Plate-storage pegs stick out from the side of a rack's 75 mm square upright, and this piece holds each from the opposite side. There the 3 mm wall has a 32 mm hole. The peg enters 36 mm from its own side with a 31.6 mm shank, then a spigot 23.9 mm across and 19 mm long, then an M12 stud of 15 mm. A full peg puts 280 Nm into the upright. The joint must be rigid, must spare the stud from bending, and must not crush the tube. It is tightened to 40 Nm from the rack's inner side, where little may stand out. Eight go on each rack, 4,000 a year.

The piece has to be both nut and bearing, so it is a sleeve with a head, turned from C45 and zinc plated.

The barrel is 31.6 mm across and fills the wall's hole. The peg's moment presses it there with 280 / 0.075 = 3.7 kN, about 39 MPa on the 3 mm wall. It is 38 mm long. With the peg's 36 mm that makes 74 mm in a 75 mm tube: tightening springs the walls in by 1 mm, then barrel and shank meet and the tube is squeezed no further.

A 24 mm bore, 20 mm deep, takes the spigot, so bending passes from peg to sleeve and not through the stud. Behind it are 13 mm of M12 thread for the stud.

The head is 40 mm across, to cover the hole, and only 3 mm high. A 12 mm hexagon socket, 6 mm deep, is broached into it, with a round pilot 2 mm deeper for the chips.

CAD program (OpenSCAD, mm):

```openscad
// Peg nut.

$fn = 96;

PEG_NUT_D = 40;
PEG_NUT_L = 41;
PEG_NUT_HEAD = 3;
PEG_KEY = 12;
SHANK_D = 31.6;
SPIGOT_BORE = 24;
SPIGOT_DEPTH = 20;
M12 = 12;
KEY_DEPTH = 6;
KEY_PILOT = 12.2;
KEY_PILOT_DEPTH = 8;
CHAMFER = 1;
BARREL_L = PEG_NUT_L - PEG_NUT_HEAD;

eps = 0.01;

module body() {
    rotate_extrude()
        polygon([
            [0, -BARREL_L],
            [SHANK_D / 2 - CHAMFER, -BARREL_L],
            [SHANK_D / 2, -BARREL_L + CHAMFER],
            [SHANK_D / 2, 0],
            [PEG_NUT_D / 2, 0],
            [PEG_NUT_D / 2, PEG_NUT_HEAD - CHAMFER],
            [PEG_NUT_D / 2 - CHAMFER, PEG_NUT_HEAD],
            [0, PEG_NUT_HEAD]
        ]);
}

module nut() {
    difference() {
        body();

        translate([0, 0, -BARREL_L - eps])
            cylinder(d = SPIGOT_BORE, h = SPIGOT_DEPTH + eps);

        translate([0, 0, -BARREL_L - eps])
            cylinder(d = M12, h = PEG_NUT_L + 2 * eps);

        translate([0, 0, PEG_NUT_HEAD - KEY_PILOT_DEPTH])
            cylinder(d = KEY_PILOT, h = KEY_PILOT_DEPTH + eps);
    }
}

// PEG_KEY is the size across flats
module key() {
    translate([0, 0, PEG_NUT_HEAD - KEY_DEPTH])
        cylinder(d = PEG_KEY / cos(30), h = KEY_DEPTH + eps, $fn = 6);
}

difference() {
    nut();
    key();
}
```
